- Seals the plate that carries a robot's power, signal and air connectors against the cast base behind it.
- Plate: flat steel, 520 x 122 mm, 4 mm thick. Datum: its centre.
- Base: a milled flat face behind the whole plate, with an opening of 470 x 80 mm centred on the datum.
- Eight M6 screws pass through at x = ±85 and ±248 mm, y = ±51 mm.
- Screwed down, plate and base should stand 1.5 mm apart.
- Surroundings: dust, damp, traces of oil and grease, 0 to 40 °C.
- The plate comes off now and then for service, and the seal should survive that.
- One per robot, 400 a year.

Both faces are flat, so a plain sheet gasket is enough, and neither side needs a groove. But the plate is only 4 mm thick, and its screws stand up to 170 mm apart. Solid rubber needs at least 1 N/mm² to lose a quarter of its thickness. On two bands 17 mm wide that is 34 N per mm of length, which bows the plate by about 0.5 mm between screws, as much as the whole squeeze. The sheet must therefore be soft closed-cell NBR sponge, which needs about 0.05 N/mm² and bows the plate by only 0.03 mm. It stands traces of oil, and springs back when the plate is taken off and put back.

The sheet is 2 mm thick. Squeezed to the 1.5 mm gap it loses a quarter, enough to follow a milled face and a painted plate without being crushed. Sponge does not stop the screws, so they are turned only until the gap is 1.5 mm, and thread locker holds them there.

The outline matches the plate, 520 x 122 mm with 6 mm corners, so a fitter can line it up by eye. The opening is 470 x 88 mm. That leaves bands 17 mm wide above and below and 25 mm wide at the ends, with every screw inside the band. The eight holes are 6.6 mm.

A steel-rule die cuts outline, opening and holes in one stroke. For 400 a year such a die is cheap, and a moulded seal would gain nothing here.

The part in CadQuery (millimetres):

```python
"""Plate gasket."""

import cadquery as cq

CLEAR = {3: 3.4, 4: 4.5, 5: 5.5, 6: 6.6, 8: 9, 10: 11, 12: 13.5, 16: 17.5, 20: 22}
PLATE_W = 520
PLATE_H = 122
GASKET_T = 1.5
PLATE_WINDOW = (470, 80)
PLATE_SCREWS = [(x, y) for x in (-248, -85, 85, 248) for y in (-51, 51)]

thickness = GASKET_T + 0.5  # squeezed by a quarter

window = (
    cq.Workplane("XY")
    .rect(PLATE_WINDOW[0], PLATE_WINDOW[1] + 8)
    .extrude(thickness)
    .edges("|Z")
    .fillet(10)
)

gasket = (
    cq.Workplane("XY")
    .rect(PLATE_W, PLATE_H)
    .extrude(thickness)
    .edges("|Z")
    .fillet(6)
    .cut(window)
    .faces(">Z")
    .workplane(origin=(0, 0, 0))
    .pushPoints(PLATE_SCREWS)
    .hole(CLEAR[6])
)

result = gasket
```
